Four round push keys start and set the programme of a laboratory furnace; that makes 6,000 keys a year, all alike. Each passes a fingertip's push to a small switch on the circuit board.

Datum: the key's axis, at the front face of the control panel.

The panel is 2.5 mm thick and has a 16.5 mm hole for the key. The switch has a 3.5 mm plunger whose top lies 7.7 mm behind the datum. It clicks at 2.6 N, reaches 3 N at the end of its 0.3 mm travel, and pushes the key back. Behind the panel a straight rib, 10 mm long, runs across 8.6 mm above the axis and ends 4.7 mm behind the datum. Keys stand 24.3 mm apart.

The key goes in from behind before the board is fitted. It must not fall out to the front or turn, and it must still stand proud when pressed. The panel is wiped with 70% ethanol, and mains wiring is near.

The switch already supplies click and return, so the key only has to carry the push and stay in its hole. It is a hollow cap with a stem on its axis. The stem ends at the switch's plunger, 7.7 mm behind the panel's face, and is 2 mm thick there; 3 N gives it about 1 MPa.

The cap is 16 mm across and has 0.25 mm of play all round. It stands 0.6 mm proud, so 0.3 mm remains when it is pressed.

A 19 mm flange can't pass the 16.5 mm hole. It sits 0.4 mm behind the panel, so the panel never holds the key down on its switch. A flat on the flange, 8.4 mm from the axis, faces the rib with 0.2 mm of play and stops the key turning.

I mould it in PC-ABS V0, which resists burning. The face is 1.8 mm thick and the skirt about 1.5 mm, so these two cool evenly. The solid stem doesn't: it is 2.2 mm thick at its root, where about 1 mm would be safe behind such a face, so a shallow sink mark is likely at the middle of the key. A matt texture on the face, cut into the mould, helps to hide it. Skirt and stem taper by 1 to 2° to leave the mould.

CAD program (OpenSCAD, mm):

```openscad
// Key. The stem stands on the switch; the flange, with play, keeps it behind the fascia, and its flat keeps it from turning.

$fn = 96;

FASCIA_WALL = 2.5;
KEY_D = 16;
BOARD_TOP = -15;
SWITCH_H = 7.3;
KEY_FLANGE = -FASCIA_WALL - 0.4;
KEY_FLAT = 8.4;
FILLET = 0.5;

r = KEY_D / 2;
back = KEY_FLANGE;
stem_end = BOARD_TOP + SWITCH_H;

function unit(v) = v / norm(v);

// Arc of the given radius in place of corner p, on the way from a to b.
function rounded(a, p, b, radius, steps = 24) =
    let (
        u = unit(a - p),
        v = unit(b - p),
        half = acos(u * v) / 2,
        centre = p + unit(u + v) * radius / sin(half),
        start = p + u * radius / tan(half) - centre,
        from = atan2(start[1], start[0]),
        turn = sign(u[1] * v[0] - u[0] * v[1]) * (180 - 2 * half)
    )
    [for (i = [0 : steps])
        let (angle = from + turn * i / steps)
        centre + radius * [cos(angle), sin(angle)]];

module block(xs, ys, zs) {
    translate([xs[0], ys[0], zs[0]])
        cube([xs[1] - xs[0], ys[1] - ys[0], zs[1] - zs[0]]);
}

// A solid of revolution about z, from (r, z) points.
module turned(profile) {
    rotate_extrude() polygon(profile);
}

difference() {
    turned(concat(
        [[0, 0.6]],
        rounded([0, 0.6], [r - 0.1, 0.6], [r, back], FILLET),
        [[r, back], [r + 1.5, back], [r + 1.5, back - 1.2], [r - 1.5, back - 1.2]],
        rounded([r - 1.5, back - 1.2], [r - 1.6, -1.2], [1.1, -1.2], FILLET),
        rounded([r - 1.6, -1.2], [1.1, -1.2], [1, stem_end], FILLET),
        [[1, stem_end], [0, stem_end]]
    ));
    block([-r, r], [KEY_FLAT, KEY_D], [back - 2, 0]);
}
```
